The valve controller of a forestry machine needs a housing that keeps out water, snow and hydraulic oil for years, under constant shaking. 120 a year.

Inside goes a circuit board, 164 x 74 x 1.6 mm, held at six points: x -76, 0 and 76, y ±31 from its middle. Parts stand 15 mm above it and 2 mm below. Leads rise from the board to sockets in a separate flat lid and need about 28 mm above the board.

It mounts on a steel wall with four M6 threads at x ±112, y ±18 from the same middle. The wall offers 280 x 130 mm. The lid must come off for repair and seal again.

Sealing decides this one. A case bent from sheet has seams, and a casting needs tooling that 120 a year won't repay, so I mill it from a block of 6061-T6 and anodise it.

The body is 200 x 100 x 52 mm. Its 176 x 80 mm pocket is 40 mm deep and leaves 6 and 3 mm round the board. On 8 mm standoffs the board has 30 mm above it for the leads. The floor is 12 mm thick, so the M3 holes, drilled 9 mm deep, stay blind.

The rim has a groove 3 mm wide and 2 mm deep. A 2.5 mm O-ring is squeezed by a fifth there. Four M4 holes for the lid stand outside the groove, so no screw opens a leak path. Feet 8 mm thick extend 20 mm at each end for the M6 screws, also outside the sealed room.

The model, in build123d:

```python
"""Module case."""

from build123d import *

FAR, NEAR = 1, -1
SIDES = (FAR, NEAR)
WALL_T = 8
CASE = (200, 100, 52)
CASE_WALL = 10
CASE_FLOOR = 12
CASE_SCREWS = (93, 43)
CASE_FEET = 112
SEAL = (182, 86)
SEAL_R = 11
SEAL_GROOVE = (3, 2)
BOARD_SCREWS = (76, 31)
CLEARANCE = {3: 3.4, 4: 4.5, 5: 5.5, 6: 6.6, 8: 9, 10: 11, 12: 13.5, 14: 15.5, 16: 17.5, 18: 18.5, 30: 30.5}
UP = (Align.CENTER, Align.CENTER, Align.MIN)


def drill(at, along, diameter, depth, pilot=None, pilot_depth=0):
    """Sinks a hole in the part at hand; a tapped one goes on at its pilot's size."""
    for d, deep in ((diameter, depth), (pilot, pilot_depth)):
        if d:
            add(Solid.make_cylinder(d / 2, deep, Plane(at, z_dir=along)), mode=Mode.SUBTRACT)


CASE_CORNERS = [(a * CASE_SCREWS[0], b * CASE_SCREWS[1]) for a in SIDES for b in SIDES]
BOARD_POSTS = [(a * BOARD_SCREWS[0], b * BOARD_SCREWS[1]) for a in (-1, 0, 1) for b in SIDES]
CASE_FOOT_HOLES = [(a * CASE_FEET, b * 18) for a in SIDES for b in SIDES]

long, wide, high = CASE
with BuildPart() as case:
    Box(2 * CASE_FEET + 16, wide, WALL_T, align=UP)
    Box(long, wide, high, align=UP)
    with BuildSketch(Plane.XY.offset(CASE_FLOOR)):
        RectangleRounded(long - 2 * CASE_WALL - 4, wide - 2 * CASE_WALL, 8)
    extrude(amount=high, mode=Mode.SUBTRACT)
    with BuildSketch(Plane.XY.offset(high)):
        for way, mode in ((1, Mode.ADD), (-1, Mode.SUBTRACT)):
            RectangleRounded(*[size + way * SEAL_GROOVE[0] for size in SEAL], SEAL_R + way * SEAL_GROOVE[0] / 2, mode=mode)
    extrude(amount=-SEAL_GROOVE[1], mode=Mode.SUBTRACT)
    for x, y in CASE_CORNERS:
        drill((x, y, high), (0, 0, -1), 4, 9, 3.3, 13)
    for x, y in BOARD_POSTS:
        drill((x, y, CASE_FLOOR), (0, 0, -1), 3, 7, 2.5, 9)
    for x, y in CASE_FOOT_HOLES:
        drill((x, y, 0), (0, 0, 1), CLEARANCE[6], WALL_T)

result = case.part
```
